Riders of an open lunar rover need a rail beside each seat to hold on to and to pull themselves in by, four a year. It stands upright on a welded pad whose top is 6 mm above the seat deck, and ends square on a second pad on the housing behind, 498 mm further back and 383 mm above the deck, where it arrives rising 9.5° toward the rear. A hand in a pressurised glove must close round it, and pulls down with up to 830 N.

The two pads fix the line: straight up to 300 mm above the deck, then back at 9.5°. One bent tube follows it without a joint at the corner, just where the hand slides.

I choose 30 mm outside diameter, which a stiff glove can close on, with a 7 mm wall. Held loosely at both ends, the 505 mm long upper run sees 830 × 505 / 4 = 104,800 N mm. On a section modulus of 2,436 mm³ that is 43 MPa, far below the strength of 6061-T6, and it peaks away from the welds. If the rear weld holds its end stiffly, up to 0.19 × 830 × 505 = 79,600 N mm falls there instead, or 33 MPa, still under the yield strength of about 105 MPa that welding leaves.

The bend has a radius of 75 mm, two and a half diameters. In the T6 state the tube could crack there, so it is bent over a mandrel while still soft from solution treatment (T4), and aged to T6 afterwards. A hard sideways pull at the corner loads the lower weld more than this sum shows, and sets the wall. Of 830 N the upright, 294 mm long and stiffer than the upper run, takes about five sixths if the housing holds the rear end stiffly: 830 × 5/6 × 294 = 203,000 N mm. With a 2 mm wall that would be 176 MPa at a weld that yields at about 105. If the housing's sheet gives, the upright takes nearly all, up to 830 × 294 = 244,000 N mm, and even a 5 mm wall would see 115 MPa. With 7 mm the weld sees at most 100 MPa, close under its yield. The deck under a plain 60 mm pad doesn't bear this pull. Even if its 3 mm sheet were clamped all round at 47 mm from the upright's axis, as near as the tub's side is, the 830 × 300 = 249,000 N mm at its level would put about 0.64 × 249,000 / (47 × 3²) = 377 MPa on it, and it yields at about 195. So I ask the pad's designer to turn the lower pad in one with a solid 50 mm stem of 6061-T6 that reaches 160 mm below the deck, the deck's designer for a 51 mm hole under the pad, and the tub's designer for a bracket 150 mm below the deck, welded to the stem, the tub's side and the wall under the deck's front edge. The moment then goes in as side forces: 249,000 / 150 = 1,660 N at the bracket, and 2,490 N along the deck's own plane. Under this pull the stem leans by 0.03° at the deck; the rail's own tube, run on through the deck instead, would lean by 0.28° and bend the deck with it. Stem, hole and bracket are still missing: until they are in, the rail stands on a plain pad, and a hard sideways pull would bend the deck for good. This pull still belongs in the first load test, with deck and bracket in place.

CAD program (CadQuery, mm):

```python
"""Side rail."""

from math import cos, radians, sin, tan
import cadquery as cq

SEAT_Z = 930
KNEE_Z = 1400
ARCH_X = -540
ARCH_LEAN = 9.5
RAIL_D = 30
SIDE_RAIL_X = -50
SIDE_RAIL_Z = 1230
RAIL_FOOT_T = 6


def arch_x(z):
    return ARCH_X + (z - KNEE_Z) * tan(radians(ARCH_LEAN))


lean = radians(ARCH_LEAN)
reach = (SIDE_RAIL_X - arch_x(SIDE_RAIL_Z)) * cos(lean) - RAIL_FOOT_T
rise = SIDE_RAIL_Z - SEAT_Z
wall = 7  # the wall keeps the lower weld from yielding in a hard sideways pull
radius = 75
setback = radius * tan(radians(90 - ARCH_LEAN) / 2)  # from the corner to each end of the bend

path = (
    cq.Workplane("XZ")
    .moveTo(0, RAIL_FOOT_T)
    .lineTo(0, rise - setback)
    .tangentArcPoint((-setback * cos(lean), rise + setback * sin(lean)), relative=False)
    .lineTo(-reach * cos(lean), rise + reach * sin(lean))
)

result = (
    cq.Workplane("XY", origin=(0, 0, RAIL_FOOT_T))
    .circle(RAIL_D / 2)
    .circle(RAIL_D / 2 - wall)
    .sweep(path)
)
```
